A hanging rail robot runs on four wheels, and this is the wheel's core. Take the face beside the rail's web as datum; the web is 7 mm away. A TPU tread, 60 mm over and 20 mm wide from the datum, is moulded on and must not creep off. The 12 mm axle ends 5 mm inside the datum and has a 4 mm key, 12 long, centred at 14 mm. An 18 mm washer, 5 mm thick, holds the wheel on the axle's end and may not stand proud. On the other side the wheel butts on a 16.5 mm collar at 22 mm. It carries 190 N, up to 190 N sideways in bends, and 3.3 N m of drive. Dusty and damp; 800 a year.

Everything here is round about one axis, so the hub is turned from 6061 bar, the keyway broached and the part painted.

The rim is 50 mm, which leaves 5 mm of TPU under the tread. A groove 6 mm wide and 1 mm deep runs round the middle of the rim. The tread fills it during moulding, so side force in a bend meets a shoulder and not just the bond.

On the web side an 18.4 mm counterbore, 5 mm deep, swallows the washer. That leaves 17 mm of bore on the axle. On the other side a 22 mm boss stands 2 mm past the tread and meets the collar, so the tyre's edge rubs on nothing.

The key is the hardest-pressed spot: 3.3 N m at 6 mm radius is 550 N, on about 8 × 1.5 mm of flank, or 46 MPa. 6061-T6 takes that easily.

The model, in build123d:

```python
"""Wheel hub."""

from build123d import *

WHEEL_W = 20
WHEEL_X = 10
HUB_D = 50
SIDE_X = 38
AXLE_D = 12
WASHER_D = 18
WASHER_T = 5
WHEEL_COLLAR_L = 6
CUT = Mode.SUBTRACT


def block(xs, ys, zs, mode=Mode.ADD):
    with Locations((sum(xs) / 2, sum(ys) / 2, sum(zs) / 2)):
        Box(abs(xs[1] - xs[0]), abs(ys[1] - ys[0]), abs(zs[1] - zs[0]), mode=mode)


def section(points, edge=0.5):
    """Half section (radius, height[, chamfer]) of a turned piece, anticlockwise; square outside corners get a chamfer."""
    corners = []
    for before, here, after in zip(points[-1:] + points, points, points[1:] + points[:1]):
        corner, size = Vector(here[:2]), here[2] if len(here) > 2 else edge
        come, go = corner - Vector(before[:2]), Vector(after[:2]) - corner
        roomy = len(here) > 2 or min(come.length, go.length) > 2 * size + 0.15
        if size and here[0] and roomy and come.cross(go).Z > 0 and abs(come.dot(go)) < 1e-6:
            corners += [corner - come.normalized() * size, corner + go.normalized() * size]
        else:
            corners.append(corner)
    with BuildSketch(Plane.XZ) as half:
        Polygon(*corners, align=None)
    return half.sketch


def keyway(width, reach, low, high):
    block((0, reach), (-width / 2, width / 2), (low, high), CUT)


TYRE_KEY = [(HUB_D / 2, 7, 0), (HUB_D / 2 - 1, 7, 0), (HUB_D / 2 - 1, 13, 0), (HUB_D / 2, 13, 0)]  # the groove that keeps the tyre on

length, well = SIDE_X - WHEEL_COLLAR_L - WHEEL_X, WASHER_D / 2 + 0.2
with BuildPart() as hub:
    revolve(section([(well, 0), (HUB_D / 2, 0, 0), *TYRE_KEY, (HUB_D / 2, WHEEL_W, 0), (11, WHEEL_W), (11, length), (AXLE_D / 2, length), (AXLE_D / 2, WASHER_T), (well, WASHER_T)]), Axis.Z)
    keyway(4, 7.8, 0, length)

result = hub.part
```
